Build the piece that fixes a robot's elbow drive to its upper arm, 400 a year. From a datum at the elbow's centre (x along its axis, z up the arm), the drive is 56 across, with its mounting face at x = 26, a 44 mm nose in front and six M3 threads on a 50 circle, two of them level with the axis; the arm's post has a flat at x = 16, 22 wide, from z = 30 upward, with M4 threads at z = 40, 57 and 71, the outer two with seats for ring dowels 6 across and 4 long. The forearm turns round it, from straight down to 140 degrees toward -y, or toward +y on the other arm, which takes the same piece turned half round about z. From x = 27 outward its cheek leaves a radius of 31.2 all round, and nothing beyond x = 31.5; between x = 16 and 27 its foot, 20 wide, swings outside that radius. At peak it pushes with 170 N at the hand, 212 mm from the axis.

The forearm leaves only 3.2 mm between the drive and its own sweep, so the part is a thin cup: 61 outside, 56.4 inside. The drive's torque goes into a 3 mm front plate with a 44.04 bore for the nose and six M3 holes.

A lug 7 thick and 22 wide runs up from the cup and lies flat on the post. With the arm straight, 170 N at the hand makes 170 x 0.2675 = 45 N m about the middle of the screw row. Friction alone is not to be trusted with that, so the two ring dowels, 31 mm apart, take about 1.5 kN each, or some 125 MPa on 6 x 2 mm. Under the screw heads 4.5 mm of metal remains over their seats.

At the lowest screw the lug bends with 43 N m, about 76 MPa. These pressures and the thin wall ask for 7075-T6. It is milled from both faces, and an 8 mm radius leads the lug into the cup.

CAD program (CadQuery, mm):

```python
"""Elbow ring. Carries the elbow drive; its lug is screwed to the post. z = 0 is the shoulder's roll axis; the elbow's centre, the brief's datum, lies at z = -208."""

import cadquery as cq

UPPER_ARM = 208
FORK = 31.5  # half the gap between the arms of the shoulder, elbow and hip yokes
PRESS, SLIP, LEAD = 0.02, 0.04, 0.5  # interference and clearance on the diameter; lead-in chamfer
CLEARANCE = {2: 2.4, 2.9: 3.4, 3: 3.4, 4: 4.5, 5: 5.5, 6: 6.6}
RING_DOWELS = {3: (5, 4), 4: (6, 4), 5: (7, 5), 6: (8, 8)}  # by screw: outside, length

# The small drive
D = 56
NOSE = 44  # pilot that locates the drive in its link
FACE = 5.5  # mounting face behind the output face
PLATE = 3  # thickness of the link at the mounting face
MOUNT = (6, 50, 3)  # count, circle, screw

POST = (16, 11, 30 - UPPER_ARM)
ELBOW_RING, ELBOW_LUG = 61, 7
ELBOW_RING_SCREW = 4
ELBOW_RING_SCREWS = [(0, z) for z in (-137, -151, -168)]

face = FORK - FACE
elbow = (POST[0], 0, -UPPER_ARM)

# Lug, with its inside corners rounded for the cutter
lug_bottom, lug_top = -UPPER_ARM + 10, -130
lug = (
    cq.Workplane("YZ", origin=(POST[0], 0, 0))
    .center(0, (lug_bottom + lug_top) / 2)
    .rect(2 * POST[1], lug_top - lug_bottom)
    .extrude(ELBOW_LUG)
    .edges("|X and >Z")
    .fillet(6)
)
part = (
    cq.Workplane("YZ", origin=elbow)
    .circle(ELBOW_RING / 2)
    .extrude(ELBOW_LUG)
    .union(lug)
    .edges("|X")
    .edges(cq.selectors.BoxSelector((POST[0], -12, -182), (POST[0] + ELBOW_LUG, 12, -177)))
    .fillet(8)
)

# Ring, with room for the drive
part = part.union(
    cq.Workplane("YZ", origin=elbow).circle(ELBOW_RING / 2).extrude(face + PLATE - POST[0])
)
part = part.cut(
    cq.Workplane("YZ", origin=elbow).circle((D + 0.4) / 2).extrude(face - POST[0])
)

# The bore for the drive's nose, with its lead-in, and the screw holes
part = part.cut(
    cq.Workplane("YZ", origin=(face, 0, -UPPER_ARM)).circle((NOSE + SLIP) / 2).extrude(PLATE)
)
part = (
    part.edges("%CIRCLE")
    .filter(lambda e: abs(e.Center().x - face) < 0.01 and e.radius() < D / 2 - 2)
    .chamfer(LEAD)
)
part = part.cut(
    cq.Workplane("YZ", origin=(face, 0, -UPPER_ARM))
    .polarArray(MOUNT[1] / 2, 0, 360, MOUNT[0])
    .circle(CLEARANCE[MOUNT[2]] / 2)
    .extrude(PLATE)
)

# The lug's screws; ring dowels round the first and the last
part = part.cut(
    cq.Workplane("YZ", origin=(POST[0], 0, 0))
    .pushPoints(ELBOW_RING_SCREWS)
    .circle(CLEARANCE[ELBOW_RING_SCREW] / 2)
    .extrude(ELBOW_LUG)
)
dowel_d, dowel_length = RING_DOWELS[ELBOW_RING_SCREW]
part = part.cut(
    cq.Workplane("YZ", origin=(POST[0], 0, 0))
    .pushPoints([ELBOW_RING_SCREWS[0], ELBOW_RING_SCREWS[-1]])
    .circle((dowel_d + PRESS) / 2)
    .extrude(dowel_length / 2 + 0.5)
)

result = part
```
